Children will shake this hand. It belongs to the right arm of a child-sized robot that waves and greets, and it doesn't need to grip or move its fingers. It should feel safe to touch, look like a relaxed hand, and survive a fall onto the fingertips.

The hand plugs into a wrist tube. From the tube's mouth:
- bore 38 mm, free to a depth of 71 mm, where screw heads stand on its floor; outside diameter 45 mm;
- an M3 screw crosses the tube through its axis, 12 mm inside the mouth, square to the back of the hand.

A bag or lantern of up to 2 kg may be tied to the palm, about 45 mm beyond the mouth, with the arm in any position. The wrist turns the hand 113° each way.

We build 5,000 robots a year, used indoors and in dry courtyards.

With no moving fingers, the whole hand can be one piece. I press it in rubber: it yields when shaken, and a fall bends the fingers instead of breaking them.

A round cuff of 37.8 mm slides 24 mm into the wrist tube. The screw passes through a 3.1 mm hole halfway along it. With the arm hanging, 2 kg pulls with 20 N on about 17 mm of rubber round the screw, or 0.4 MPa. With the arm level, the cuff's length in the bore takes the tipping moment of 20 N x 57 mm = 1.1 N m.

A tapered core hollows the cuff and palm from 22 mm at the cuff's end to 14 mm, 72 mm deep. It saves weight at the end of the arm and leaves the cuff's wall 8 to 9 mm thick. Past the core's end the palm is still solid and 31 mm thick. That lump cures slowly, and the time in the press must be set by it.

The palm is 74 mm wide. Four fingers curl gently and taper toward their tips, with the thumb apart. The mould parts along the fingers' curve, so they come out without undercuts. The thumb's tip lies 26 mm below that curve and would be trapped, so beside the palm the parting must step down to the thumb's middle. Where the thumb tucks some 3 mm under the palm's edge, the rubber stretches free.

The model, in CadQuery:

```python
"""Right hand."""

import math
import cadquery as cq

CUFF = 24
PALM_ROWS = [(-CUFF, -18.9, 18.9, -18.9, 18.9, 2, 0), (6, -18.9, 18.9, -18.9, 18.9, 2, 0), (30, -32, 31, -17, 17, 2.6, 0), (52, -37, 37, -17, 14, 3, 0), (78, -37, 37, -16, 10, 3, -4)]
KNUCKLES = [(66, -3), (94, -15), (111, -33), (120, -47)]
FINGERS = [(-27, 8.7, 0.7), (-9, 8.7, 1), (9, 8.5, 0.8), (27, 8, 0.4)]  # y, radius at the root, share of the last bone
THUMB = [(24, -22, -4, 12), (52, -43, -17, 10), (76, -47, -33, 8)]


def loft_section(x, y0, y1, z0, z1, n, mid):
    """The outline across X at x: y0 to y1 wide at height mid, z0 to z1 high. n: 2 an ellipse, 3 full, 6 nearly square."""
    y, half, edges = (y0 + y1) / 2, (y1 - y0) / 2, []
    for high in (z1 - mid, z0 - mid):
        turns = [k * math.pi / 400 for k in range(401)]
        rise = [abs(math.sin(t)) ** (2 / n) if 0 < k < 400 else 0 for k, t in enumerate(turns)]
        fine = [cq.Vector(x, y + half * math.copysign(abs(math.cos(t)) ** (2 / n), math.cos(t)), mid + high * r) for t, r in zip(turns, rise)]
        run = [0]
        for a, b in zip(fine, fine[1:]):
            run.append(run[-1] + (b - a).Length)
        points = [fine[0]]
        for k in range(1, 12):
            s = run[-1] * k / 12
            i = max(j for j, u in enumerate(run) if u <= s)
            points.append(fine[i] + (fine[i + 1] - fine[i]) * ((s - run[i]) / (run[i + 1] - run[i])))
        points.append(fine[-1])
        ways = [cq.Vector(0, 0, math.copysign(run[-1] / 12, way * high)) for way in (1, -1)]
        edges.append(cq.Edge.makeSpline(points, ways, parameters=list(range(13)), scale=False))
    return cq.Wire.assembleEdges(edges)


def rounded(s, depth):
    """Rows that close the end s over depth with a dome."""
    x, y0, y1, z0, z1, n, mid = s
    y, out = (y0 + y1) / 2, []
    for f in (0.12, 0.2, 0.3, 0.4, 0.5, 0.6, 0.7, 0.8, 0.87, 0.93, 0.97, 0.99, 1):
        out.append((x + depth * (1 - math.sqrt(1 - f * f)), y + (y0 - y) * f, y + (y1 - y) * f, mid + (z0 - mid) * f, mid + (z1 - mid) * f, n, mid))
    return out


def even(rows, count=20):
    """Rows at even steps, on curves that pass through the given ones and never overshoot them: a loft through uneven sections bulges."""
    steps = [math.hypot(b[0] - a[0], max(abs(v - u) for u, v in zip(a[1:5], b[1:5]))) for a, b in zip(rows, rows[1:])]
    rates = [[(v - u) / h for u, v in zip(a, b)] for a, b, h in zip(rows, rows[1:], steps)]
    slopes = [rates[0], *([2 * p * q / (p + q) if p * q > 0 else 0 for p, q in zip(a, b)] for a, b in zip(rates, rates[1:])), rates[-1]]
    out = []
    for i in range(count):
        s, k = i * sum(steps) / (count - 1), 0
        while k < len(steps) - 1 and s > steps[k]:
            s, k = s - steps[k], k + 1
        t, h = s / steps[k], steps[k]
        out.append([(1 + 2 * t) * (1 - t) ** 2 * a + t * (1 - t) ** 2 * h * p + t * t * (3 - 2 * t) * b + t * t * (t - 1) * h * q for a, b, p, q in zip(rows[k], rows[k + 1], slopes[k], slopes[k + 1])])
    return out


def body(rows, dome):
    """A smooth solid along X through rows (x, y0, y1, z0, z1, n, mid), square at the first and closed by a dome inside the last x."""
    rows = even(rows[:-1] + rounded(rows[-1], -dome)[::-1])
    return cq.Workplane(obj=cq.Solid.makeLoft([loft_section(*r) for r in rows]))


def rod(x, d, length):
    turn = math.radians(70)
    plane = cq.Plane((x, 0, 0), (math.cos(turn), math.sin(turn), 0), (0, 0, 1))
    return cq.Workplane(plane).cylinder(length, d / 2)


def digit(joints):
    """Tapered bones between round knuckles (x, y, z, radius)."""
    parts = [cq.Workplane(cq.Plane((x, y, z), (-0.5, -0.4, 0), (0.4, -0.5, -0.3))).sphere(r).val() for x, y, z, r in joints]
    for (*a, r0), (*b, r1) in zip(joints, joints[1:]):
        start = cq.Vector(*a)
        span = cq.Vector(*b) - start
        parts.append(cq.Solid.makeCone(r0 - 0.25, r1 - 0.25, span.Length, start, span))
    return cq.Workplane(obj=parts[0].fuse(*parts[1:])).clean()


def hand_core(shank=1):
    """The side core that hollows the cuff and the palm."""
    return (
        cq.Workplane("XY")
        .polyline([(-CUFF - shank, 0), (-CUFF - shank, 11), (-CUFF, 11), (48, 7), (48, 0)])
        .close()
        .revolve(360, (0, 0, 0), (1, 0, 0))
    )


def make_left_hand():
    outer = body(PALM_ROWS, 14)
    for y, r, share in FINGERS:
        tip = [a + (b - a) * share for a, b in zip(*KNUCKLES[-2:])]
        outer = outer.union(digit([(x, y, z, r - 0.6 * k) for k, (x, z) in enumerate([*KNUCKLES[:-1], tip])]))
    outer = outer.union(digit(THUMB))
    return outer.cut(rod(-CUFF / 2, 3.1, 60)).cut(hand_core())


piece = make_left_hand()

result = piece.mirror("XZ")
```
